A perforated steel table top, 10 mm thick, sags between its edges unless something stiffens it from below. Design the stiffener that crosses it, three to a table. From the table's middle, it runs between two upright side plates whose inner faces are at 390 mm on either side. It rests on two rails that lie from 310 to 390 mm out, 90 mm below the top's underside. The top has 16 mm holes every 50 mm, the nearest rows 25 mm to each side of the stiffener's middle plane, and M16 nuts, 24 mm across flats, are tightened under them. The table must carry 100 kg at any spot. That makes 3000 stiffeners a year.

The stiffener spans 620 mm between the rails and must stay slim beside the nuts. A flat plate on edge does both: 780 x 90 x 10 mm, laser-cut from S235 and welded to the top and the rails.

With 100 kg at its middle it sees 981 N x 620 mm / 4 = 152 Nm. Its own section, 10 x 90² / 6 = 13,500 mm³, carries that at 11 MPa and sags by about 0.04 mm, even without help from the top.

An M16 nut reaches 14 mm from its hole's centre at the corners. With the plate's half thickness of 5 mm, 6 mm remain free, so a nut can turn. The piece needs no holes and no bends. Its full height lets it stand on the rails and pass the load straight down.

The part in CadQuery (millimetres):

```python
"""Table rib, drawn lying on its side: X runs along it from the table's middle, Y up from the rails, and Z through its thickness."""

import cadquery as cq

TABLE_W = 800
TABLE_T = 10
APRON_H = 90

result = cq.Workplane("XY").box(
    TABLE_W - 2 * TABLE_T, APRON_H, TABLE_T, centered=(True, False, False)
)
```
